Two links keep a grapple's jaws in step. Each end of a link needs a bearing housing that swings on a 40 mm pin.

- Link: a flat bar 45 wide and 20 thick, welded to the housing at the middle of its length.
- Jaw: the pin is held between two plates 52 apart; the housing runs between them.
- Bearing: a pressed-in wrapped bush, 44 outside, 50 long, with a grease hole at mid-length.
- Grease: an M8 x 1 nipple with 5.5 mm of thread.
- Load: up to 62 kN along the bar, pull or push.
- Surroundings: grit and water.
- Quantity: 800 a year.

This is a plain sleeve of S355, turned and then welded to its bar. Its 50 mm length matches the bush and leaves 1 mm to each plate.

An outside diameter of 65 gives a wall of 10.5. Under 62 kN each of the two walls carries half, which is 31,000 / (10.5 x 42) = 70 MPa where the nipple's 8 mm hole weakens one. The wall also holds the nipple's whole thread with room to spare.

The nipple screws in at mid-length, over the bush's grease hole, on a small flat 12 across so that it seats squarely on the round. The 44 bore is finished after welding, because the bar's weld on one side pulls the sleeve out of round. It has 1 mm chamfers to start the bush.

The part in OpenSCAD (millimetres):

```openscad
// Link eye.

$fn = 96;

BUSH_OD = 44;
BUSH_L = 50;
EDGE = 1;                            // lead-in chamfers
EYE_D = 65;
NIPPLE_D = 8;
NIPPLE_SEAT = 31.5;
NIPPLE_SEAT_D = 12;

LINK_EYE_SEATS = [0];

eps = 0.01;
half = len(LINK_EYE_SEATS) * BUSH_L / 2;

// The (radius, z) section of a tube, chamfered at both ends of its bore and outside.
module half_section(od, id, z0, z1, c = EDGE) {
    ro = od / 2;
    ri = id / 2;
    polygon([
        [ro - c, z0], [ro, z0 + c], [ro, z1 - c], [ro - c, z1],
        [ri + c, z1], [ri, z1 - c], [ri, z0 + c], [ri + c, z0]
    ]);
}

// A grease nipple's hole, from the axis out along +x, with its flat seat.
module nipple_hole() {
    rotate([0, 90, 0]) {
        cylinder(d = NIPPLE_D, h = EYE_D / 2);
        translate([0, 0, NIPPLE_SEAT])
            cylinder(d = NIPPLE_SEAT_D, h = EYE_D / 2 - NIPPLE_SEAT + eps);
    }
}

difference() {
    rotate_extrude()
        half_section(EYE_D, BUSH_OD, -half, half);
    for (z = LINK_EYE_SEATS)
        translate([0, 0, z])
            nipple_hole();
}
```
